- The lower jaw of a cord grip: with the hood above, it stops a pull on a motor's power lead from reaching the plug.
- Datum: the motor's flat top and the line through the hood's two screws; x runs toward the lead's exit.
- Lead: 7.5 mm rubber jacket, along x, its centre 5.7 mm up.
- Hood: two teeth across the lead at x 1.8 and 5.4, each 1.8 thick and 13 wide, hollowed to 6 mm, ending 5.8 mm up. The hood is lowered from above and screwed down until its two feet stand on the flat top.
- Below: an opening 14 mm wide in the flat top, which this part must bridge. The cores pass through it behind the grip.
- A rubber seal round it leaves 18 mm across, from x 0.6 to 6.6.
- No screw of its own. Up to 95 °C.
- Number a year: 6,000.

With no screw allowed, the saddle must be trapped by its neighbours. It is moulded in PA6-GF30 V0, stiff enough to bridge the opening, with all faces drafted from the plane that lies on the motor.

A plate 17.4 mm wide and 1.2 mm thick rests 1.7 mm on each side of the opening. Two tongues, 13.7 mm wide, drop 3 mm into it and stop the saddle from moving sideways.

Two teeth stand right under the hood's, hollowed to the same 6 mm. On a 7.5 mm lead they bite 0.75 mm a side. They end 0.2 mm short of the hood's teeth, so the jaws close on the jacket and not on each other. The hood's feet stop it and take the screws' force, so tighter screws don't deepen the bite.

The pull must go on into the hood. Cheeks join the two teeth beside the lead, and on each stands a key 2.5 mm high that enters between the hood's teeth. A pulled lead then loads the hood and its screws, not the thin plate. The holding force still has to be tested.

CAD program (build123d, mm):

```python
"""Lead saddle. The cord grip's lower jaw. It bridges the opening in the motor's flat top with two tongues in it, and its keys stand between the hood's teeth. z = 0 is the plate's upper face, 1.2 above the flat top"""

from build123d import *

DRAFT_OUT = 1
GASKET_GAP = 1.2
OUTLET_FRONT = 11.5
NOTCH_W = 14
GRIP_D, GRIP_T, GRIP_X, GRIP_W, GRIP_GAP = 6, 1.8, (1.8, 5.4), 13, 0.2  # two pairs of teeth bite 0.75 a side into the lead's jacket
SADDLE_W, SADDLE_TOOTH_W, SADDLE_TONGUE, SADDLE_KEY_H, SADDLE_PLAY = 17.4, 16, 3, 2.5, 0.15
LEAD_H = 4.5


def drafted(sketch, z0, z1, draft, radius=0):
    """The sketch at z0, drawn to z1 and narrowing by the draft, with its far edge rounded."""
    with BuildPart() as solid:
        for face in sketch.faces():
            face = face if face.normal_at().Z * (z1 - z0) > 0 else -face
            extrude(Pos(0, 0, z0) * face, amount=abs(z1 - z0), taper=draft)
        if radius:
            fillet(solid.edges().group_by(Axis.Z)[-1 if z1 > z0 else 0], radius)
    return solid.part


def grip_teeth(width, root, tip):
    """Two teeth across the lead, hollowed to grip it if they reach it."""
    with BuildSketch() as section:
        with Locations(*[(x, 0) for x in GRIP_X]):
            Rectangle(GRIP_T, width)
    with BuildPart() as teeth:
        add(drafted(section.sketch, root, tip, DRAFT_OUT))
        with BuildSketch(Plane.YZ):
            with Locations((0, LEAD_H)):
                Circle(GRIP_D / 2)
        extrude(amount=OUTLET_FRONT, mode=Mode.SUBTRACT)
    return teeth.part


middle, pitch, top = sum(GRIP_X) / 2, GRIP_X[1] - GRIP_X[0], LEAD_H - GRIP_GAP / 2
with BuildSketch() as plate, Locations((middle, 0)):
    Rectangle(pitch + GRIP_T + 2 * SADDLE_PLAY, SADDLE_W)
with BuildSketch() as cheeks, Locations((middle, 0)), GridLocations(0, GRIP_W - GRIP_T, 1, 2):
    Rectangle(pitch, GRIP_T)
with BuildSketch() as keys, Locations((middle, 0)), GridLocations(0, GRIP_W - GRIP_T, 1, 2):
    Rectangle(pitch - GRIP_T - SADDLE_PLAY, GRIP_T - 2 * SADDLE_PLAY)
with BuildPart() as saddle:
    add(drafted(plate.sketch, -GASKET_GAP, 0, DRAFT_OUT))
    add(grip_teeth(NOTCH_W - 2 * SADDLE_PLAY, -GASKET_GAP, -GASKET_GAP - SADDLE_TONGUE))
    add(grip_teeth(SADDLE_TOOTH_W, 0, top))
    add(drafted(cheeks.sketch, 0, top, DRAFT_OUT))
    add(drafted(keys.sketch, top, top + SADDLE_KEY_H, 5))

result = saddle.part
```
